Cooling air in a power supply slips through the empty space above a transformer and misses the heat sink beside it. Close that space.

Datum: the case's front lower corner; x along the air flow, y across, z up.

- The cover's underside is at z 69, and the cover is lowered on last.
- The transformer's core has its top at z 50, from x 177 to 217 and y 52 to 76.
- The heat sink's plate ends at y 28, with its fins on the side away from the transformer. Keep the fins open.
- A circuit board stands at y 83. Leave a lane about 10 mm wide beside it for air.
- Parts may vary by a few tenths in height, and the core must not be pressed hard.
- The air is warm, and the material must not feed a flame.
- 20,000 needed each year.

The dam comes down with the cover to just above a ferrite core, so it should be soft. Flame-retardant silicone sponge bears the warmth and gives way if the heights add up badly.

It is a plain block, cut on a steel-rule die: 43 mm across the flow, 18.5 mm high and 10 mm thick. It hangs from the cover, glued on there, and ends at z 50.5, which leaves 0.5 mm over the core. Across the case it runs from y 29, 1 mm from the heat sink's plate, to y 72. That leaves an 11 mm lane to the circuit board. The block shuts 43 x 18.5 = 8 cm² of idle passage, and the air goes to the fins and the lane instead. Below the block, the 24 mm between the heat sink's plate and the core stay open, so some air still passes there, along the plate's finless side.

The model, in CadQuery:

```python
"""Air dam.

x runs across the case and y up, as y and z do in the brief's datum.
z runs along the air flow, from the block's front face, which sits at x 182 in the case.
"""

import cadquery as cq

H = 70
T = 1
DAM = (29, 50.5, 72, H - T)
DAM_T = 10

x0, y0, x1, y1 = DAM

result = (
    cq.Workplane("XY", origin=(x0, y0, 0))
    .box(x1 - x0, y1 - y0, DAM_T, centered=False)
)
```
